A press may close its mould only while the robot's vertical arm is up. An inductive switch on the fixed head confirms this by sensing a target that rides on the arm. Measured from the front left edge of the arm, the switch's face is 21 mm to the left and looks right; its axis is 19 mm in front of the arm's front face. It is 12 mm across and senses any metal up to 4 mm away.

Ball blocks fill the space left of the arm out to 10 mm in front of that face, and the target passes them on a 1,250 mm stroke at 2.5 m/s. The arm's front wall is 5 mm aluminium, reachable only from outside. One per robot, 40 a year.

The target must reach round the ball blocks to the switch and never work loose, since the press trusts it. I saw it from 6061 aluminium bar, 79 x 55 x 25 mm, and mill one step. Aluminium is light, and this switch senses it at full range.

The step leaves a lip 13 mm thick that overhangs the arm's edge by 19 mm. Its end stops 2 mm from the switch, half the sensing range. The lip starts 12 mm in front of the arm, so it passes the blocks with 2 mm to spare, and it covers the whole width of the switch. Its 55 mm height keeps the signal steady over a short travel near the top.

Four M4 screws sit in counterbores 14 mm deep. That leaves 11 mm under the heads, so 16 mm screws just fill the threads in the 5 mm wall. They go in with thread locker, so that they don't work loose. Two 3.4 mm holes go through the lip.

CAD program (FreeCAD, mm):

```python
"""Arm-up flag. x runs right from the lip's end, 19 mm left of the arm's edge; y runs up from mid-height; z runs forward from the arm's front face."""

import FreeCAD as App
import Part
from FreeCAD import Vector

Z = Vector(0, 0, 1)
SIDES = (-1, 1)
CLEARANCE = {3: 3.4, 4: 4.5}
COUNTERBORE = {4: 8}
GUIDE_20_HEIGHT = 30
SEAT = 1
PLATE = 15
ARM_NOSE = 407
HEAD_X = ARM_NOSE + PLATE - SEAT
HEAD_FACE = HEAD_X + PLATE
TARGET_X = HEAD_FACE + 10
PROFILE_X = HEAD_FACE - SEAT + GUIDE_20_HEIGHT
FLAG_X, FLAG_L, FLAG_H, FLAG_T, FLAG_LIP, FLAG_SINK = TARGET_X, 79, 55, 25, 13, 14
FLAG_SCREWS, FLAG_HOLES = [(x, k * 16) for x in (48, 68) for k in SIDES], [(6, k * 10) for k in SIDES]


def flat(points, z=0):
    return [Vector(x, y, z) for x, y in points]


def block(x0, x1, y0, y1, z0, z1):
    return Part.makeBox(x1 - x0, y1 - y0, z1 - z0, Vector(x0, y0, z0))


def drill(shape, points, way, d, depth):
    for p in points:
        shape = shape.cut(Part.makeCylinder(d / 2, depth, p, way))
    return shape


def counterbore(shape, points, way, size, sink, depth):
    shape = drill(shape, points, way, COUNTERBORE[size], sink)
    return drill(shape, points, way, CLEARANCE[size], depth)


def make_arm_up_flag():
    flag = block(0, FLAG_L, -FLAG_H / 2, FLAG_H / 2, 0, FLAG_T)
    flag = flag.cut(block(0, PROFILE_X - FLAG_X, -FLAG_H / 2, FLAG_H / 2, 0, FLAG_T - FLAG_LIP))  # clears the ball blocks
    flag = counterbore(flag, flat(FLAG_SCREWS, FLAG_T), -Z, 4, FLAG_SINK, FLAG_T)
    flag = drill(flag, flat(FLAG_HOLES, FLAG_T), -Z, CLEARANCE[3], FLAG_LIP)
    return flag.removeSplitter()


result = make_arm_up_flag()
Part.show(result)
```
